- Spacer that holds a grass-sensing electrode 26 mm below the floor of a robotic mower and insulates it. 48,000 a year.
- Datum: the floor's flat underside. The pod is pulled up against it.
- The electrode's stem, 8 mm, runs up through the pod's middle. Its head, 18 mm across with a flat back, presses from below at −26.
- An O-ring round the stem lies in a floor recess 10.4 mm across; the pod must close that recess.
- A guard's edge passes 16 mm from the stem's axis.
- Always in wet grass, with sun at the mower's ends and knocks from roots.

Clamped between floor and electrode head, the pod needs no fixing of its own; it has to be stiff, insulating and weatherproof. ASA does that and stands sunlight.

A solid plug 20 mm across would sink and cool slowly. I make it a cup, open downward, with walls and end about 2 mm thick. The closed end lies against the floor and covers the O-ring's recess. An 8.2 mm hole in it guides the stem.

At the open rim the cup is 20 mm outside and 16 mm inside, so the 18 mm head closes it and bears on a ring 1 mm wide. Outside and inside both taper toward the closed end, so the cup leaves a simple mould that parts and is gated at the rim.

The model, in build123d:

```python
"""Sensor pod. A cup, open downward, between the mower's floor and an electrode's head.

z = 0 is the rim, on the head's back; the floor's underside, the brief's datum, lies at z = 26.
tub_z and pod_z are the heights of the floor's underside and of the rim above the ground.
"""

from build123d import *

tub_z = 52
pod_d = 20
pod_z = 26
stem_d = 8


def profile(points, rounds=()):
    """A half section (r, z) to revolve about z; rounds: (r, z, radius) of corners to round."""
    with BuildSketch(Plane.XZ) as section:
        Polygon(*points, align=None)
        for r, z, radius in rounds:
            fillet(section.vertices().sort_by_distance((r, z, 0))[0], radius)
    return section.sketch


high, r = tub_z - pod_z, pod_d / 2
with BuildPart() as pod:
    revolve(profile([(r - 2, 0), (r, 0), (r - 0.3, high), (stem_d / 2 + 0.1, high), (stem_d / 2 + 0.1, high - 2), (r - 2.3, high - 2)], [(r - 2.3, high - 2, 1)]), Axis.Z)

result = pod.part
```
